A small indoor delivery robot has two sprung wheel arms that swing on one fixed cross shaft. This part holds the shaft near one end, above the base plate.

Datum: the shaft's axis, y rearward.
- Shaft: 12 mm, running crosswise, 11 mm above the plate's top face. It must neither turn nor slide.
- Base plate: 4 mm steel, bare when this part is fitted, open to tools from above and below. Beside this part it ends 11 mm ahead of the axis, at a castor's clearance hole.
- The arm's plain bush runs against the outboard face with a flange of 20 mm diameter.
- A round column stands 47 mm behind the axis.
- Load: 450 N up or down at the shaft, and 200 N along it when a tyre slides sideways.
- Dry indoor use, with wet floors at times.
- 4,000 a year.

The part is a plain block with one accurate bore, so I saw it from 25 x 16 mm S235 flat bar, 54 mm long, then drill, tap and zinc plate it, and ream the bore last. No face needs milling.

The bore is 12 H7. Reamed before plating, it would lose some 16 µm to 8 µm of zinc a side, and H7 allows only 18 µm in all. Reamed last it is bare steel, so it is oiled when the shaft goes in. The block reaches 11 mm ahead of the axis and 11 mm below it, so the 20 mm bush flange bears fully on its face. That leaves 5 mm of wall round the bore on those sides.

An M6 set screw comes straight down onto the shaft and locks it against turning and sliding. The 25 mm height gives it 8 mm of thread above the bore.

Two blind M6 threads in the underside, 14 and 36 mm behind the axis, take screws through the plate. The first leaves 5 mm of steel beside the bore. The block ends 43 mm behind the axis, clear of the column.

The model, in CadQuery:

```python
"""Pivot block. The origin lies under the pivot."""

import cadquery as cq

PITCH = {3: 0.5, 4: 0.7, 5: 0.8, 6: 1, 8: 1.25}  # ISO 261 coarse
PLATE_Z = 26
PLATE_T = 4
PLATE_TOP = PLATE_Z + PLATE_T
PIVOT_Z = 41
PIVOT_BLOCK = (16, 54, 25)
PIVOT_BLOCK_NOSE = 11
PIVOT_BLOCK_HOLES = (14, 36)
PIVOT_D = 12
PIVOT_SET_SCREW = (6, 8)


def tap_blind(body, points, d, depth):
    """Blind threads up from the underside, drilled three pitches deeper."""
    bottom = cq.Workplane("XY").pushPoints(points)
    thread = bottom.circle(d / 2).extrude(depth)
    core = bottom.circle((d - PITCH[d]) / 2).extrude(depth + 3 * PITCH[d])
    return body.cut(thread).cut(core)


block = (
    cq.Workplane("XY")
    .box(*PIVOT_BLOCK, centered=(True, True, False))
    .translate((0, PIVOT_BLOCK[1] / 2 - PIVOT_BLOCK_NOSE, 0))
    .faces(">X")
    .workplane(origin=(0, 0, PIVOT_Z - PLATE_TOP))
    .hole(PIVOT_D)  # 12 H7 for the shaft
    .faces(">Z")
    .workplane(origin=(0, 0, 0))
    .hole(PIVOT_SET_SCREW[0], PLATE_TOP + PIVOT_BLOCK[2] - PIVOT_Z)
)
block = tap_blind(block, [(0, y) for y in PIVOT_BLOCK_HOLES], 6, 10)

result = block
```
